- Upright inside a drone's tail. It closes the fin ahead of the rudder, carries the rudder's hinge and links landing foot, boom and stabiliser saddle.
- Datum: boom axis; Z up, X aft from the rudder's hinge line.
- Room fore and aft: rear face at X -0.5.
- Saddle: underside at Z 186. Foot: upper face at Z -210.
- Fin, clear inside width: about 10.6 at the rudder, about 9 at the foot.
- Boom: inside radius about 26. Three motor leads and the motor's cooling air pass along its middle.
- A 3 mm rib meets the rear face at Z 43.5.
- Loads: 90 N upward from the foot at a 3 g landing; a few newtons from the rudder.
- 150 needed each year.

It has to run through lower fin, boom and upper fin without a joint, so I cut it as one flat piece, 3 mm birch plywood, about 400 mm tall. The laser follows the changing width at no extra cost.

Within the lower fin it is a strip, about 9 mm wide at the foot. The landing's 90 N over 9 x 3 mm is 3.3 MPa, and the skins bonded along both edges keep the strip from buckling.

At the boom it widens into a disc that fits the inside, with a 32 mm hole for leads and air. A ring about 10 mm wide remains and holds the thin boom round.

The top ends in a 5 x 5 mm tenon for the saddle, so the post is centred before the adhesive sets. A slot for the rib's 4 mm tenon sits at Z 43.5, with about 3 mm of wood on either side. The rear face takes one leg of the rudder's hinge tape.

The part in build123d (millimetres):

```python
"""Fin post. From the foot to the stabiliser's seat; it carries the rudder.

It is drawn flat: x across the fin, y up from the boom's axis, z aft from the middle of the sheet, which stands 2 mm ahead of the rudder's hinge line.
"""

import math
from functools import cache
from build123d import *

CUT = Mode.SUBTRACT
TAIL_WALL = 1
DRAFT = math.tan(math.radians(1.5))
BOND = 0.16  # epoxy between a skin and what is bonded to it
PLY = 3
HULL = [(0, 0, 0, 0, 2.2), (29, 46, 24, 52, 2.3), (67, 69, 38, 83, 2.5), (105, 83, 47, 104, 2.7), (143, 92, 53, 118, 2.9), (190, 95, 57, 124, 3),
        (280, 95, 58, 124, 3), (430, 95, 56, 124, 3), (490, 95, 56, 124, 3), (590, 93, 53, 121, 3), (696, 84, 48, 103, 2.8), (790, 65, 42, 75, 2.6),
        (865, 46, 37, 52, 2.4), (940, 34, 34, 37, 2.2), (990, 31.5, 33, 33, 2.2), (1090, 31.5, 33, 33, 2.2), (1270, 31, 32, 32, 2.2),
        (1400, 27, 27, 27, 2), (1500, 27, 27, 27, 2)]
TOP_FULLNESS = 2.2
TAIL_SIDE = [(0, 0), (1.5, 1.7), (7, 3.6), (18, 5.1), (32, 5.6), (48, 5.25), (62, 4.37), (74, 2.99), (86, 1.61), (100, 0)]
EDGE = 1.1  # half the thickness of a trailing edge
FIN = dict(lead=[(240, 1293), (130, 1260), (80, 1239), (52, 1216), (30, 1186), (0, 1176), (-30, 1212), (-60, 1268), (-140, 1315), (-260, 1362)],
           trail=(1428, 0), top=TAIL_SIDE, bottom=TAIL_SIDE, wall=TAIL_WALL, both_ways=False)
FIN_TOP = 202
FIN_FOOT = -226
FIN_PLUG = 16
FIN_AXES = Rot(90, 0, 0)  # the fin's span is Z, its top side the left
RUDDER = dict(on=FIN, axes=FIN_AXES, hinge=((1382, 46), (1382, 198)), horn=125, cover=16.8, throw=25)
HINGE_GAP = 0.5
END_GAP = 1
WEB_TENON = 4
CAP_TENON = (5, 5)


def faired(table, at):
    """The table's values at a place, on curves that never overshoot and that leave the first row as a round end does."""
    run = [math.sqrt(abs(row[0] - table[0][0])) for row in table]
    s = math.sqrt(max((at - table[0][0]) * math.copysign(1, table[1][0] - table[0][0]), 0))
    k = min(sum(r <= s for r in run), len(run) - 1) - 1
    step, values = run[k + 1] - run[k], []
    t = (s - run[k]) / step
    for col in range(1, len(table[0])):
        rate = lambda i: (table[i + 1][col] - table[i][col]) / (run[i + 1] - run[i])
        rates = [(rate(max(i - 1, 0)), rate(min(i, len(run) - 2))) for i in (k, k + 1)]
        p, q = (2 * a * b / (a + b) if a * b > 0 else 0 for a, b in rates)
        values.append((1 - t) ** 2 * ((1 + 2 * t) * table[k][col] + t * step * p) + t * t * ((3 - 2 * t) * table[k + 1][col] + (t - 1) * step * q))
    return values


def spread(a, b, count):
    return [a + (b - a) * k / (count - 1) for k in range(count)]


def polar(r, degrees):
    return r * math.cos(math.radians(degrees)), r * math.sin(math.radians(degrees))


ROLL = [polar(1, a)[::-1] for a in range(-24, 91, 6)]  # a ball that rolls along the inside of a skin


@cache
def hull(x, inset=0):
    """Half width, height, depth and lower fullness of the fuselage, so far inside its face."""
    rolled = [[size - inset * c for size in faired(HULL, x - inset * s)[:3]] for s, c in ROLL]
    return (*(min(sizes) for sizes in zip(*rolled)), faired(HULL, x)[3])


def hull_half(x, side, inset=0):
    width, height, depth, full = hull(x, inset)
    return (width, height, min(TOP_FULLNESS, full)) if side > 0 else (width, depth, full)


def oval(width, high, n, count=21):
    """Half a superellipse from one end of its width to the other; its sides lean in by the draft."""
    rays = [(math.cos(a), abs(math.sin(a))) for a in spread(0, math.pi, count)]
    return [((width - DRAFT * high * s * r) * c * r, high * s * r) for c, s in rays for r in [(abs(c) ** n + s ** n) ** (-1 / n)]]


def chord(surface, y):
    """Stations of the leading and the trailing edge."""
    return faired(surface["lead"], abs(y) if surface["both_ways"] else y)[0], surface["trail"][0] + surface["trail"][1] * y


def lean(surface, y):
    """How much further along X a wall reaches where the leading edge is swept."""
    return min(math.hypot(1, chord(surface, y + 0.5)[0] - chord(surface, y - 0.5)[0]), 8)


def skin_z(surface, x, y, side=1, inset=0):
    """Height of a flying surface's top (side 1) or bottom (-1), so far inside its face."""
    lead, trail = chord(surface, y)
    table, reach = surface["top" if side > 0 else "bottom"], inset * lean(surface, y)

    def face(x):
        u = max(x - lead, 0) / (trail - lead)
        return faired(table, 100 * u)[0] * (trail - lead) / 100 + EDGE * math.tanh(5 * math.sqrt(u))

    return side * (min(face(x - reach * s) - inset * c for s, c in ROLL) if inset else face(x))


def panel(xs, ys, radius=0):
    """A rectangle between limits."""
    with BuildSketch() as sketch:
        with Locations((sum(xs) / 2, sum(ys) / 2)):
            sizes = abs(xs[1] - xs[0]), abs(ys[1] - ys[0])
            RectangleRounded(*sizes, radius) if radius else Rectangle(*sizes)
    return sketch.sketch.face()


def about(middle, size):
    return middle - size / 2, middle + size / 2


def mid(thickness):
    """Flat pieces lie evenly about z = 0, so that one serves left and right."""
    return Plane.XY.offset(-thickness / 2)


def mortise(ys, zs):
    """For a tenon between these limits."""
    return panel((min(ys) - 0.1, max(ys) + 0.1), (min(zs) - 0.1, max(zs) + 0.1))


def outline_of(*runs):
    """A face inside runs of points; each run is a fair curve, and straight edges join their ends."""
    edges = []
    for run, after in zip(runs, runs[1:] + runs[:1]):
        if len(run) > 1:
            edges.append(Edge.make_spline([Vector(p) for p in run], parameters=list(range(len(run)))) if len(run) > 2 else Edge.make_line(*run))
        if (Vector(run[-1]) - Vector(after[0])).length > 1e-6:
            edges.append(Edge.make_line(run[-1], after[0]))
    face = Face(Wire(edges))
    return face if face.normal_at().Z > 0 else -face


def tail_outline(x, inset):
    width, high, n = hull_half(x, 1, inset)
    return outline_of([(y, z) for z, y in oval(high, width, n)], [(-y, -z) for z, y in oval(high, width, n)])


def post_x():
    return RUDDER["hinge"][0][0] - HINGE_GAP - PLY / 2


def fin_rib_z():
    return RUDDER["hinge"][0][1] - END_GAP - PLY / 2


x = post_x()
thick = PLY
foot = FIN_FOOT + FIN_PLUG
bond = BOND
rib = fin_rib_z()

top = FIN_TOP - FIN_PLUG
side = [(min(skin_z(FIN, face, z, 1, TAIL_WALL + bond) for face in about(x, thick)), z) for z in spread(foot, top, 24)]
with BuildPart() as part:
    with BuildSketch(mid(thick)):
        add([outline_of(side, [(-y, z) for y, z in side[::-1]]), tail_outline(x + thick / 2, TAIL_WALL + bond)])
        add(panel(about(0, CAP_TENON[0]), (top, top + CAP_TENON[1])))
        Circle(16, mode=CUT)
        if rib:
            add(mortise(about(0, WEB_TENON), about(rib, PLY)), mode=CUT)
    extrude(amount=thick)

result = part.part
```
